This housing closes the control end of a table grill, covers its mains wiring, and forms two of its feet and one lifting point. 30,000 a year.

Datum: the chassis wall's outer face; x outward, y from the centreline (left positive, looking outward), z from the table.
- Wall: 230 wide, up to z 89.5, about 130 °C; its floor's underside is at z 23, with an 18 mm outer bend. Screws of 3.5 mm come through at (±104, 79.5) and (±84, 49).
- A spill flashing, 220 wide, reaches x 7, z 89.5.
- Thermostat spindle at y 0, z 53.5, ending at x 51; its bracket reaches x 29. Knob 38 mm across, skirt at x 47, with a 12 mm hub behind it.
- Lamp for a 10 mm hole at y -42, z 53.5, 19 mm deep.
- Wooden handle 229 x 40 x 16, screwed at y ±50; top about z 93.
- Cord 6.8 mm, grommet hole 10 mm, entering at x 17, z 37, y -115. Clamp bar with two ridges, screws 16 apart; pull 100 N.
- Foot pads 12 x 1.5 mm.
- Lift 60 N at x 58.

The housing sits against a hot wall and encloses live parts, so I mould it in PBT-GF30 V0. The walls are 2.5 mm thick. The mould opens along x with 1° of draft, and only the cord's hole needs a side pin.

The screw bosses stand 0.5 mm proud of the rim, so nothing else touches the wall. A 60 N lift at x 58 gives 3.5 N·m. Over the 30.5 mm between screw rows, that puts 57 N on each lower boss. Long bosses have stepped holes, so the screws cut thread only at depth.

A 1.4 mm deck at z 78.5 braces the upper bosses and shuts the handle's screws off from the wiring. The handle lies in a rebate over a curved overhang for the fingers.

A bowed panel reaches x 46, 1 mm behind the knob's skirt, and the overhang is cut back above it. Three ribs make the cord weave against the clamp's ridges, and three fingers hold its cores on the floor. A lip runs under the chassis and leaves a 0.8 mm drain.

The part in FreeCAD (millimetres):

```python
"""Control housing."""

import FreeCAD as App
import Part
from FreeCAD import Vector
from math import cos, radians, sin, sqrt, tan

width = 230
chassis_t = 2
chassis_r = 16
chassis_z = 23
bend_z = chassis_z + chassis_t + chassis_r
tapping_clear = 4.2
tapping_pilot = 3
pilot_depth = 17
upper_y, upper_z = 104, 79.5
lower_y, lower_z = 84, 49
wall, rim_x = 2.5, 0.5
draft, core_draft, shut_off = 1, 0.6, 3  # slopes for the moulds
back_x, end_x, tip_x = 18, 31, 58
sole_z, arch_z, root_z, shelf_z, top_z = 1.2, 20, 53, 77, 93
overhang_r, corner_r, root_r, edge_r = 29, 4, 2, 1
leg_y = 67
toe_x, toe_z, heel_x, toe_r = -36, 18, -23, 18
lip_x, lip_t = -18, 1.6  # closes the wiring room under the chassis, but for a drain of 0.8
boss_d, boss_foot = 8, 0.6
deck_z, rib_t = 78.5, 1.4  # the deck braces the upper bosses and shuts the handle's screws off from the wiring
finger_ys, finger_x, finger_w, core_d = (-50, 0, 45), 15, 12, 2.2  # fingers hold the cord's cores on the floor
panel_x, panel_y, panel_z, panel_r, shoulder_r = 46, 62, 25, 300, 10
brow_z, brow_y, brow_angle, brow_r = 74.5, 36, 35, 20
knob_z, hub_hole = 53.5, 14
index_angle = 135  # the mark that the dial is read against
lamp_y = -42
lamp_x = 42
lamp_hole = 10
cord_x = 17
cord_z = 37
sleeve_hole = 10
clamp_y, clamp_pitch, clamp_gap = -99, 16, 4.2
ridge_pitch, ridge_t, ridge_h = 8, 1.6, 2.5  # the cord weaves between two ridges and three ribs, squeezed by a fifth
clamp_x = cord_x - clamp_gap / 2 - ridge_h
handle_h = top_z - shelf_z
handle_screw_y = 50
handle_screw_z = shelf_z + handle_h / 2
knob_base_d = 38


def rise(run, angle=draft):
    return run * tan(radians(angle))


def across(x, y=0, z=0):
    """A placement square to x: what is drawn in x and y comes to lie in y and z."""
    return App.Placement(Vector(x, y, z), App.Rotation(Vector(1, 1, 1), 120))


def pair(y, z):
    return [(-y, z), (y, z)]


def closed(points):
    return Part.makePolygon(points + points[:1])


def radius_arc(start, end, radius):
    """An arc in the XZ plane that bulges to the left on its way, with x to the right and z up."""
    chord = end - start
    sag = radius - sqrt(radius ** 2 - (chord.Length / 2) ** 2)
    left = Vector(-chord.z, 0, chord.x).normalize()
    return Part.Arc(start, (start + end) * 0.5 + left * sag, end).toShape()


def corner_arc(before, corner, after, radius):
    """Start, middle and end of the arc that rounds a corner between straight lines."""
    a = (before - corner).normalize()
    b = (after - corner).normalize()
    half = a.getAngle(b) / 2
    setback = radius / tan(half)
    middle = corner + (a + b).normalize() * (radius / sin(half) - radius)
    return corner + a * setback, middle, corner + b * setback


def opening(x, corners, radius):
    """A four-cornered outline square to x, with its two upper corners rounded."""
    low_left, low_right, high_right, high_left = [Vector(x, y, z) for y, z in corners]
    if not radius:
        return closed([low_left, low_right, high_right, high_left])
    right = corner_arc(low_right, high_right, high_left, radius)
    left = corner_arc(high_right, high_left, low_left, radius)
    return Part.Wire(
        Part.makePolygon([left[2], low_left, low_right, right[0]]).Edges
        + [Part.Arc(*right).toShape(), Part.makeLine(right[2], left[0]), Part.Arc(*left).toShape()]
    )


def crosswise(outline, inset=0):
    """The outline in the XZ plane, inset and extruded right across the housing."""
    face = Part.Face(outline)
    if inset:
        face = face.makeOffset2D(-inset)
    return face.translated(Vector(0, -width, 0)).extrude(Vector(0, 2 * width, 0))


def flared_bar(place, size_x, size_y, length, slope):
    """A sharp-cornered bar that widens on all four sides as it leaves the start plane."""
    sections = []
    for z in (0, length):
        x, y = size_x / 2 + rise(z, slope), size_y / 2 + rise(z, slope)
        sections.append(closed([Vector(-x, -y, z), Vector(x, -y, z), Vector(x, y, z), Vector(-x, y, z)]))
    bar = Part.makeLoft(sections, True, True)
    bar.Placement = place
    return bar


def flared_pin(place, diameter, length, slope):
    """A round pin that widens as it leaves the start plane, or narrows if the slope is negative."""
    pin = Part.makeCone(diameter / 2, diameter / 2 + rise(length, slope), length)
    pin.Placement = place
    return pin


def housing_plan(inset):
    """All that lies between the housing's two drafted side faces."""
    y = width / 2 - inset
    outline = closed([
        Vector(x, side * (y - rise(x - rim_x)), -top_z - 5)
        for x, side in ((-50, -1), (70, -1), (70, 1), (-50, 1))
    ])
    return Part.Face(outline).extrude(Vector(0, 0, 2 * (top_z + 5)))


def brow_points(margin):
    """The corners of the cut over the knob, widened by the margin on every side."""
    half = radians(brow_angle / 2)
    foot = brow_y + (brow_z - root_z + 5) / tan(radians(brow_angle)) + margin / tan(half)
    top = brow_y + margin * tan(half)
    low, high = root_z - 5 - margin, brow_z + margin
    return [(-foot, low), (foot, low), (top, high), (-top, high)]


def housing_side():
    """The housing's outline seen from the side, with the root of the overhang rounded."""
    start = rim_x - 10
    tip = Vector(tip_x, 0, shelf_z - rise(tip_x - back_x))
    centre = radius_arc(tip, Vector(end_x, 0, root_z), overhang_r).Curve.Center
    reach = overhang_r + root_r
    root_x = end_x + root_r
    root = Vector(root_x, 0, centre.z - sqrt(reach ** 2 - (root_x - centre.x) ** 2))
    foot = Vector(end_x, 0, root.z)
    touch = centre + (root - centre) * (overhang_r / reach)
    lines = Part.makePolygon([
        foot,
        Vector(end_x, 0, sole_z + rise(end_x - rim_x)),
        Vector(start, 0, sole_z + rise(start - rim_x)),
        Vector(start, 0, top_z - rise(start - rim_x)),
        Vector(back_x, 0, top_z - rise(back_x - rim_x)),
        Vector(back_x, 0, shelf_z),
        tip,
    ])
    return Part.Wire(lines.Edges + [radius_arc(tip, touch, overhang_r), radius_arc(foot, touch, root_r)])


def housing_form(inset):
    """The housing's outer body, or what lies inset under its skin; it starts behind the rim."""
    start = rim_x - 10
    form = crosswise(housing_side(), inset).common(housing_plan(inset))

    faces = sorted(form.Faces, key=lambda f: f.CenterOfMass.y)
    flanks = faces[0].Edges + faces[-1].Edges
    if inset:  # inside corners
        corners = [
            e for e in form.Edges
            if e.BoundBox.YLength > width / 2 and not arch_z < e.CenterOfMass.z < shelf_z + 1
        ]
        form = form.makeFillet(corner_r - inset, [e for e in flanks + corners if e.CenterOfMass.x > rim_x])
    else:
        front = [e for e in flanks if e.CenterOfMass.x > end_x - 1 and e.CenterOfMass.z < shelf_z - 2]
        form = form.makeFillet(corner_r, front)
        top = max(form.Faces, key=lambda f: f.CenterOfMass.z)
        form = form.makeFillet(edge_r, [e for e in top.Edges if e.BoundBox.YLength < width / 2])

    # the arch between the legs
    arch = []
    for run in (0, end_x - start + 1):
        y = leg_y + inset - rise(end_x - start - run)
        z = arch_z + inset - rise(10 - run)
        arch.append(opening(start + run, [(-y, -z), (y, -z), (y, z), (-y, z)], root_r + inset + rise(run)))
    form = form.cut(Part.makeLoft(arch, True, True))

    # the overhang is cut back over the knob
    brow = [
        opening(end_x - inset + run, brow_points(inset + rise(run)), 0 if inset else brow_r + rise(run))
        for run in (0, tip_x - end_x + 5)
    ]
    form = form.cut(Part.makeLoft(brow, True, True))
    return form.fuse(control_panel(inset)).removeSplitter()


def control_panel(inset):
    """The bowed panel that carries knob and lamp."""
    start, edge_x = end_x - 10, panel_x - panel_y ** 2 / (2 * panel_r)
    lines = Part.makePolygon([
        Vector(edge_x, 2 - panel_y, 0),
        Vector(start, -2 - panel_y, 0),
        Vector(start, panel_y + 2, 0),
        Vector(edge_x, panel_y - 2, 0),
    ])
    bow = Part.Arc(Vector(edge_x, panel_y - 2, 0), Vector(panel_x, 0, 0), Vector(edge_x, 2 - panel_y, 0))
    plan = Part.Face(Part.Wire(lines.Edges + [bow.toShape()]))
    if inset:
        plan = plan.makeOffset2D(-inset)
    panel = plan.extrude(Vector(0, 0, top_z))
    shoulders = [e for e in panel.Edges if e.BoundBox.ZLength > 1 and e.BoundBox.XMin > end_x]
    panel = panel.makeFillet(shoulder_r - inset, shoulders)
    side = closed(
        [Vector(x, 0, panel_z + rise(x - end_x)) for x in (0, tip_x)]
        + [Vector(x, 0, shelf_z - rise(x - back_x)) for x in (tip_x, 0)]
    )
    return panel.common(crosswise(side, inset))


def toe_blank():
    """The outline of the toes, which follow the chassis round its bend, right across the housing."""
    r, a = chassis_r + chassis_t + rim_x, radians(shut_off)
    under = Vector(rim_x - r + r * sin(a), 0, bend_z - r * cos(a))
    heel = Vector(heel_x, 0, sole_z + rise(rim_x - heel_x, shut_off))
    bend = Vector(rim_x, 0, bend_z)
    toe = Vector(toe_x, 0, toe_z)
    toe_top = Vector(toe_x, 0, under.z - rise(under.x - toe_x, shut_off))
    return crosswise(Part.Wire(
        Part.makePolygon([heel, Vector(rim_x, 0, sole_z), bend]).Edges
        + [radius_arc(bend, under, r)]
        + Part.makePolygon([under, toe_top, toe]).Edges
        + [radius_arc(toe, heel, toe_r)]
    ))


def housing():
    floor_z, inner_x = arch_z + wall, end_x - wall
    bosses = [(0, *at, back_x - wall) for at in pair(upper_y, upper_z)] + [(0, *at, inner_x) for at in pair(lower_y, lower_z)]
    bosses += [(clamp_x, clamp_y, cord_z + side * clamp_pitch / 2, inner_x) for side in (-1, 1)]

    shell = housing_form(0).cut(housing_form(wall))
    shell = shell.common(Part.makeBox(2 * tip_x, 2 * width, 2 * width, Vector(rim_x, -width, -width)))
    shell = shell.fuse(toe_blank().common(housing_plan(0).cut(housing_plan(wall))))

    # the floor runs on over the legs, and as a lip under the chassis
    ends = (lip_x, inner_x + wall / 2)
    floor = closed(
        [Vector(x, 0, floor_z - lip_t - rise(x - rim_x, core_draft)) for x in ends]
        + [Vector(x, 0, floor_z + rise(x - rim_x)) for x in ends[::-1]]
    )
    shell = shell.fuse(crosswise(floor).common(housing_plan(wall - 0.5))).removeSplitter()

    reach = boss_d / 2 + 1
    for x, y, z, root in bosses:  # they stand proud of the rim, so the warm wall touches nothing else
        boss = flared_pin(across(x, y, z), boss_d, root - x + wall / 2, draft)
        shell = shell.fuse(boss).removeSplitter()
        foot = App.BoundBox(root - 1, y - reach, z - reach, root + 1, y + reach, z + reach)
        edges = [e for e in shell.Edges if all(foot.isInside(v.Point) for v in e.Vertexes)]
        shell = shell.makeFillet(boss_foot, edges)

    deck = flared_bar(
        across(rim_x, 0, deck_z), width - 2 * wall + 1, rib_t, back_x - wall / 2 - rim_x, core_draft
    )
    shell = shell.fuse(deck).removeSplitter()

    for x, y, z, root in bosses:
        lead_in = max(root - x - pilot_depth, 0.8)  # long bosses have a stepped hole
        shell = shell.cut(flared_pin(across(x, y, z), tapping_clear, lead_in, -core_draft))
        shell = shell.cut(
            flared_pin(across(x + lead_in, y, z), tapping_pilot, root - x - lead_in, -core_draft)
        )

    for y, z in pair(handle_screw_y, handle_screw_z):
        shell = shell.cut(
            Part.makeCylinder(tapping_clear / 2, 2 * wall, Vector(back_x - wall, y, z), Vector(1, 0, 0))
        )
    return shell


def ridge(length, height, slope):
    """A rib of the cord clamp: its round crest lies along y on z = 0."""
    bar = flared_bar(App.Placement(), ridge_t, length, height, slope)
    crest = [e for e in bar.Edges if e.BoundBox.ZMax < 0.1 and e.BoundBox.XLength < 0.1]
    return bar.makeFillet(ridge_t / 2 - 0.1, crest)


shell = housing()

rib = ridge(clamp_pitch - boss_d + 2, end_x - wall / 2 - cord_x - clamp_gap / 2, draft)
for n in (-1, 0, 1):
    placed = rib.copy()
    placed.Placement = across(cord_x + clamp_gap / 2, clamp_y + n * ridge_pitch, cord_z)
    shell = shell.fuse(placed)

for y in finger_ys:
    start = across(finger_x, y, arch_z + wall + core_d + rib_t)
    shell = shell.fuse(flared_bar(start, finger_w, rib_t, end_x - wall / 2 - finger_x, core_draft))

sleeve = Part.makeCylinder(
    sleeve_hole / 2, 4 * wall, Vector(cord_x, -width / 2 - 2 * wall, cord_z), Vector(0, 1, 0)
)
shell = shell.cut(sleeve)

# flat seat for the lamp
forward = Vector(1, 0, 0)
seat = Part.makeCylinder(lamp_hole / 2 + 3, wall - 0.3, Vector(lamp_x - wall, lamp_y, knob_z), forward)
shell = shell.fuse(seat)
shell = shell.cut(Part.makeCylinder(lamp_hole / 2, 4 * wall, Vector(lamp_x - 3 * wall, lamp_y, knob_z), forward))
shell = shell.cut(Part.makeCylinder(lamp_hole / 2 + 1.5, wall, Vector(lamp_x, lamp_y, knob_z), forward))

shell = shell.cut(Part.makeCylinder(hub_hole / 2, 4 * wall, Vector(panel_x - 2 * wall, 0, knob_z), forward))

index = Part.makeBox(4, 1.2, 2, Vector(knob_base_d / 2 + 3 - 2, -0.6, 0))
index.Placement = across(panel_x - 1, 0, knob_z).multiply(
    App.Placement(Vector(), App.Rotation(Vector(0, 0, 1), index_angle))
)
shell = shell.cut(index)

result = shell.removeSplitter()
Part.show(result)
```
